Each underwater battery tube, acrylic, 34 mm outside and 30 mm inside, needs a permanent rear end that also stops the tube from sliding back out of its push-fit front lid, against a contact spring of 10 N. The tube lies against the inside of a 3 mm shell wall, 17 mm from its axis, with a slot 8.8 mm high and 3.8 mm long centred 10 mm above the axis; an inner plug ahead of the end has an 8 mm hole for two potted leads 7 mm above the axis, and a 6.6 mm vent barrel passes 8 mm below it. Water presses with 0.2 MPa at 20 m, the tubes lie on both sides of the vehicle, mirrored, and 60 ends are needed a year.

The end has to seal, locate and anchor, and a flat plate can do all three. It is laser cut from 3 mm acrylic, which cements to the tube and the plug.

- The 34 mm disc covers the tube's wall, so the 0.2 MPa × 908 mm² = 182 N of the water lands on the tube's end.
- An 8 mm high tab reaches 20 mm from the axis, through the shell's wall and flush with its outside. The disc is filled out to a square corner behind the tab, since its round edge would leave the tab with little root.
- The lead hole is 10 mm against the plug's 8 mm, so the water presses the potting onto a step.
- The vent hole is 6.8 mm.
- A flat plate can be turned over, so one shape serves both sides.

The model, in OpenSCAD:

```openscad
// Battery end. Its tab points outboard, into the shell.

$fn = 96;

SHEET = 3;
VENT_D = 6.6;
VENT_HOLE = VENT_D + 0.2;
TAB = 8;
TAB_R = 1;
PACK_D = 34;
PACK_WIRE_UP = 7;
PACK_WIRE_HOLES = [8, 10];
PACK_STOP_UP = 10;
PACK_VENT_UP = -8;

module rounded_rectangle(size, r) {
    offset(r = r)
        offset(delta = -r)
            square(size, center = true);
}

module end_profile() {
    difference() {
        union() {
            circle(d = PACK_D);
            square([PACK_D / 2, PACK_STOP_UP + TAB / 2]);
            translate([PACK_D / 2, PACK_STOP_UP])
                rounded_rectangle([2 * SHEET, TAB], TAB_R);
        }
        translate([0, PACK_WIRE_UP])
            circle(d = PACK_WIRE_HOLES[1]);
        translate([0, PACK_VENT_UP])
            circle(d = VENT_HOLE);
    }
}

linear_extrude(height = SHEET)
    end_profile();
```
